- The hinge pin of a robot's tilting screen. It stays still; the screen's two ears turn on it.
- Datum: the middle of the fixed boss; x along the pin, mm.
- Boss: 6 mm bore from x = -10 to 10, with a 0.5 mm lead-in at x = 10. An M3 set screw bears on the pin at x = -4.
- Ears: lined bushes of 6 mm bore, from -18.2 to -10.2 and from 14.2 to 24.2.
- A 4 x 2 mm magnet sits on the pin's end and turns a sensor's reading into the tilt angle. Its outer face must lie at x = -19, centred on the axis.
- Load: up to 1,950 N across the pin at x = 19.2, when a hand forces the screen against its end stop.
- Motion: 25° each way, slow, without grease.
- Make 600 a year.

The load at x = 19.2 hangs 9.7 mm beyond the boss's support. That is 19 N m on a 6 mm pin, or about 900 MPa. Ordinary toughened steel would be near or past its yield, so I use 42CrMo4, hardened to 48 HRC.

The pin is turned with its far end on the tailstock, hardened, and then ground to 5.97 mm. The tailstock needs a small centre hole in the face at x = 26, which is not drawn and may stay. Grinding gives the smooth, hard surface that dry lined bushes need, and 0.03 mm of play lets the pin be pushed in by hand.

It runs from x = -17.4 to 26, so the loaded bush is supported over its full length. The other bush loses only 1.1 mm, chamfer included.

The magnet lies in a recess 4.1 mm across and 0.4 mm deep. That is enough to centre it, while 1.6 mm stands clear of the steel, which would otherwise draw off its field. Its face then lies at -19. Both ends are chamfered for entry.

The part in build123d (millimetres):

```python
"""Pivot pin, drawn along z, which is the brief's x. Hardened and ground. The recess centres the tilt sensor's magnet, which stands proud of the steel."""

from build123d import *

LEAD_IN = 0.5
PIN_D = 6
PIN_X = (-17.4, 26)
PIN_MAGNET = (4, 2)
MAGNET_SINK = 0.4


def turned(profile):
    """A round piece from its half section of (radius, z)."""
    with BuildPart() as piece:
        with BuildSketch(Plane.XZ):
            Polygon(*profile, align=None)
        revolve(axis=Axis.Z)
    return piece.part


C = LEAD_IN
PIN_R = PIN_D / 2 - 0.015
PIN_PROFILE = [(PIN_R - 0.3, PIN_X[0]), (PIN_R, PIN_X[0] + 0.3), (PIN_R, PIN_X[1] - C), (PIN_R - C, PIN_X[1])]

r, floor = PIN_MAGNET[0] / 2 + 0.05, PIN_X[0] + MAGNET_SINK

result = turned([(0, floor), (r, floor), (r, PIN_X[0]), *PIN_PROFILE, (0, PIN_X[1])])
```
